Legal hanging folders run from front to back in a desk drawer. Their rear hooks need something to hang on along the drawer's back wall. Design it.

- The back wall is 12 mm thick and 310 mm long, and its upper edge is flat. The drawer's side walls stand at both its ends and are equally high.
- The hooks need a free, level edge no thicker than 3 mm, centred 8.5 mm in front of the wall's middle. They drop 12 mm over it.
- The folders' load on this edge is up to 100 N.
- The buyer fits it by hand, without tools.
- Paper slides along it daily, so it must not snag or splinter. Indoor use.
- Three per desk: 36,000 a year.

One constant section can both grip the wall and carry the hooks, so I extrude it in PVC and saw it to length. The wall is about 1.5 mm, thinner only at the lead-ins, which suits extrusion.

Two legs reach 14 mm down the drawer wall. Near their tips the gap narrows to 11.2 mm, so they spring against the 12 mm board. Below that it opens to 12.4 mm as a lead-in, and the rail pushes on by hand.

A fin stands 16 mm high, 8.5 mm in front of the wall's middle, and leaves 14.5 mm free for the hooks. It overhangs the wall's face by 2.5 mm. With 100 N spread along it, the bending stress is 100 x 2.5 / 115 = 2.2 MPa, low for PVC.

The legs drop between the drawer's side walls, so the rail is 308 mm long, with 1 mm free at each end.

The part in CadQuery (millimetres):

```python
"""Rear file rail."""

import cadquery as cq

T = 15
PEDESTAL_W = 390
INSIDE_W = PEDESTAL_W - 2 * T
BOX_T = 12
SLIDE_W = 13
LETTER_SPAN = 305
REAR_RAIL_L = 308
RAIL_WALL, RAIL_LEG, RAIL_PINCH, FIN_H = 1.5, 14, 0.4, 16
BOX_W = INSIDE_W - 2 * SLIDE_W
CLEAR_W = BOX_W - 2 * BOX_T
FIN_AT = (CLEAR_W + BOX_T - LETTER_SPAN) / 2  # inward from a wall's middle


def rail_section():
    """A file rail: two legs with lead-ins that pinch a drawer wall, and a fin for the folders' hooks."""
    inner, outer = BOX_T / 2, BOX_T / 2 + RAIL_WALL
    tip, fin = inner - RAIL_PINCH, [-FIN_AT + RAIL_WALL / 2, -FIN_AT - RAIL_WALL / 2]
    leg = [(inner, 0), (tip, 1.5 - RAIL_LEG), (inner + 0.2, -RAIL_LEG), (tip + RAIL_WALL, -RAIL_LEG), (outer, 0)]
    return [*leg, (outer, RAIL_WALL), (fin[0], RAIL_WALL), (fin[0], FIN_H), (fin[1], FIN_H), (fin[1], 0), *[(-y, z) for y, z in leg[::-1]]]


length = REAR_RAIL_L

result = cq.Workplane("YZ").polyline(rail_section()).close().extrude(length / 2, both=True)
```
